- Lower half of a small head that counts drops as they fall. Datum: the drops' axis at the seam with the upper half; x across, y backwards, z up; mm.
- Upper half: outline x ±10.5, y -9.5 to 15.5; takes 2.2 × 9.5 tapping screws from below at (±6.5, 11.5).
- Glass collar, 8 outside, 6 inside and 14 long, stands round the axis from z = -8 to 6.
- Infrared emitter and receiver, each 1.5 × 4.5 × 5.8, face each other through the collar at x = ±6.35. Their lenses, 1.5 across, stand 1.3 out towards the collar, 4.5 above their feet, and the beam must cross at about z = -3.
- A rubber grommet, 4 across, lies in a slot in the upper half's rear wall, stands 0.2 proud of the seam and must be squeezed there.
- Moving arm beside it at x = -16.5, with the head's slider standing out to x = -13 from y = 10.5 backwards; fixed rim below at z = -15.5.
- Buffers and alcohols; drops must not creep along the underside. 1,000 a year.

So many small seats in one piece call for a moulding. PBT with 30% glass stands buffers and alcohols and keeps its size, and in black it shades the receiver.

The cover is 9.5 mm deep with walls of mostly 2 mm, down to 1.1 mm at the chimney's rim and beside the screws' recesses. A chimney, 11 mm across, holds the glass collar in an 8.3 mm seat, and a 2.2 mm slit through it takes the lenses and lets the beam pass. The emitter and receiver stand on the floor at z = -7.5, which puts their lenses at -3. Ribs on either side hold them with 0.2 mm of play a side.

Below, a ring 9 mm across and 1.3 mm high surrounds the outlet, so a drop hangs there and doesn't creep outwards. It ends at z = -10.8, 4.7 mm above the rim.

The screws' heads sink into two bosses and seat 2.5 mm under the seam. Everything draws straight up or down, most of it with 1° of draft, so the mould needs no slides.

The left side ends at x = -10.5, flush with the upper half and 6 mm from the arm. A wing out to x = -15.5, hollowed from above, would lie outside the upper half as an open cup, 7.5 mm deep, that holds about 0.3 ml of whatever runs down the head. Nothing needs one.

The part in build123d (millimetres):

```python
"""Head cover."""

import math
from functools import cache
from build123d import *

DRAFT = 1
THIN = 2
HEAD_HALF = 10.5
HEAD_Y = (-9.5, 15.5)
COVER_H, COVER_STEP, COVER_NOSE = 9.5, (0.3, 3), (9, 1.3)
COLLAR, COLLAR_Z, CHIMNEY_D = (8, 6, 14), -8, 11
HEAD_SCREWS, HEAD_BOSS, HEAD_SEAT = [(-6.5, 11.5), (6.5, 11.5)], (6, 8), 2.5
OPTIC = (1.5, 4.5, 5.8)
BEAM_W = 2.2
LOW, HIGH = (Align.CENTER, Align.CENTER, Align.MIN), (Align.CENTER, Align.CENTER, Align.MAX)
UP = (0, 0, 1)
DOWN = (0, 0, -1)


def tan(angle):
    return math.tan(math.radians(angle))


def middle(pair):
    return (pair[0] + pair[1]) / 2


def span(pair):
    return pair[1] - pair[0]


def facing(way, *at):
    """The place at a point whose z points that way."""
    return Plane(at, (0, 1, 0) if way[0] else (1, 0, 0), way).location


def oblong(xs, ys, radius=0):
    """A rectangle between two x and two y."""
    with BuildSketch(mode=Mode.PRIVATE) as s:
        with Locations((middle(xs), middle(ys))):
            RectangleRounded(span(xs), span(ys), radius) if radius else Rectangle(span(xs), span(ys))
    return s.sketch


COLLAR_SEAT = COLLAR[0] + 0.3


def head_plan(inset=0):
    return oblong((inset - HEAD_HALF, HEAD_HALF - inset), (HEAD_Y[0] + inset, HEAD_Y[1] - inset))


def head_room(deep, boss):
    """The hollow of either half, from the seam up or down, round the chimney and the screw bosses"""
    grow = abs(deep) * tan(DRAFT)
    with BuildPart(mode=Mode.PRIVATE) as p:
        extrude(head_plan(THIN), amount=deep, taper=DRAFT)
        for places, d in (([(0, 0)], CHIMNEY_D - 2 * grow), (HEAD_SCREWS, boss)):
            with Locations(*[facing(UP if deep > 0 else DOWN, x, y, 0) for x, y in places]):
                Cone(d / 2, d / 2 + grow, abs(deep), align=LOW, mode=Mode.SUBTRACT)
    return p.part


@cache
def cover_hollow():
    """All that is cored out of the head's cover from above"""
    deep = COVER_H - THIN
    with BuildPart(mode=Mode.PRIVATE) as p:
        add(head_room(-deep, HEAD_BOSS[1]))
        with BuildSketch(Plane.XY.offset(-deep)):  # ribs that place the emitter and the receiver
            with Locations(*[(i * (HEAD_HALF - THIN - 1.8), j * (OPTIC[1] / 2 + 0.85)) for i in (-1, 1) for j in (-1, 1)]):
                Rectangle(4.4, 1.3)
        extrude(amount=3, mode=Mode.SUBTRACT)
        Cone(COLLAR_SEAT / 2, COLLAR_SEAT / 2 + 0.1, -COLLAR_Z, align=HIGH)
        extrude(oblong((-CHIMNEY_D / 2 - 0.5, CHIMNEY_D / 2 + 0.5), (-BEAM_W / 2, BEAM_W / 2)), amount=1 - deep, taper=DRAFT)
        with Locations(*HEAD_SCREWS):
            Cylinder(1.25, HEAD_SEAT, align=HIGH)
    return p.part


step, skirt = COVER_STEP[0] + COVER_H * tan(DRAFT), COVER_H - COVER_STEP[1]
with BuildPart() as p:
    for inset, z, deep in ((0, 0, skirt), (step, -skirt, COVER_STEP[1])):
        with BuildSketch(Plane.XY.offset(z)):
            add(head_plan(inset))
        extrude(amount=-deep, taper=DRAFT)
    with Locations((0, 0, -COVER_H)):  # a drip ring round the outlet
        Cone(COVER_NOSE[0] / 2 - 0.4, COVER_NOSE[0] / 2, COVER_NOSE[1], align=HIGH)
    add(cover_hollow(), mode=Mode.SUBTRACT)
    Hole(COLLAR[1] / 2 + 0.3)
    with Locations(*[(x, y, -COVER_H) for x, y in HEAD_SCREWS]):
        Cone(2.4, 2.3, COVER_H - HEAD_SEAT, align=LOW, mode=Mode.SUBTRACT)

result = p.part
```
